The nose fairing of a small target aircraft is an upper and a lower half of 1 mm aluminium sheet, which butt along a straight level seam on each side. We need the piece that bridges this seam from inside. It stays on the lower half, while the upper half must come off for engine work with a screwdriver. Measured from the fairing's front edge, the seam is free until 345 mm, where the fuel tank's shell begins. The side is flat from 15 mm below the seam to 50 mm above it. Loads are light air pressure and handling, in dust and rain. One shape should serve both sides; 2,400 are needed a year.

A flat strap is enough, because the fairing's side is flat here. I cut it by laser from 1 mm 6061-T4, the same metal and thickness as the sheets it joins.

It is 30 mm wide, centred on the seam: its lower edge ends where the skin starts to curve. At 331 mm long it starts 6 mm behind the front edge and stops 8 mm short of the tank.

The two rows differ because only one half comes off. Nine 3.3 mm holes take rivets into the lower half. Five 2.7 mm holes are pilots for 3.5 mm sheet-metal screws through the upper half. Each row lies 8 mm from the seam and 7 mm from the strap's edge, two screw diameters. The hole pattern is symmetrical along the length, so the strap turns round to fit the other side.

CAD program (CadQuery, mm):

```python
"""Nose strip, about the middle of its outer face: x along it, y up, z outward.

The stations it is worked out from run aft in y, with the fairing's front edge at 455, and up in z, with the seam at -55."""

import math

import cadquery as cq

SKIN = 1
SEALANT = 0.05  # between riveted sheets
LAYER = SKIN + SEALANT
RIVET_HOLE = 3.3
PK_PILOT = 2.7
LOWER_LINES = [(455, 116), (830, 127)]  # station and half width of the flat side
NOSE_Y = 455
TANK_Y = (800, 1565)


def spread(first, last, count):
    return [first + (last - first) * k / (count - 1) for k in range(count)]


def pitched(span, count, end=14):
    return spread(span[0] + end, span[1] - end, count)


def row(ys, dz):
    """Places on the strip of fasteners set out square to the side's outer face."""
    (y0, x0), (y1, x1) = LOWER_LINES
    slope = (x1 - x0) / (y1 - y0)
    stretch = math.hypot(1, slope)
    middle = sum(NOSE_STRIP_Y) / 2
    return [((y - middle) * stretch + LAYER * slope / stretch, dz) for y in ys]


NOSE_STRIP_Y = (NOSE_Y + 6, TANK_Y[0] - 8)
NOSE_SIDE_SCREWS, NOSE_LOWER_SEAM = (row(pitched(NOSE_STRIP_Y, count), dz) for count, dz in ((5, 8), (9, -8)))

# butt strap of the two nose halves
strip = (
    cq.Workplane("XY")
    .rect(NOSE_STRIP_Y[1] - NOSE_STRIP_Y[0], 30)
    .extrude(-SKIN)
    .edges("|Z")
    .fillet(3)
)
for seam, d in ((NOSE_SIDE_SCREWS, PK_PILOT), (NOSE_LOWER_SEAM, RIVET_HOLE)):
    holes = cq.Workplane("XY", origin=(0, 0, -SKIN - 1)).pushPoints(seam).circle(d / 2).extrude(SKIN + 2)
    strip = strip.cut(holes)

result = strip
```
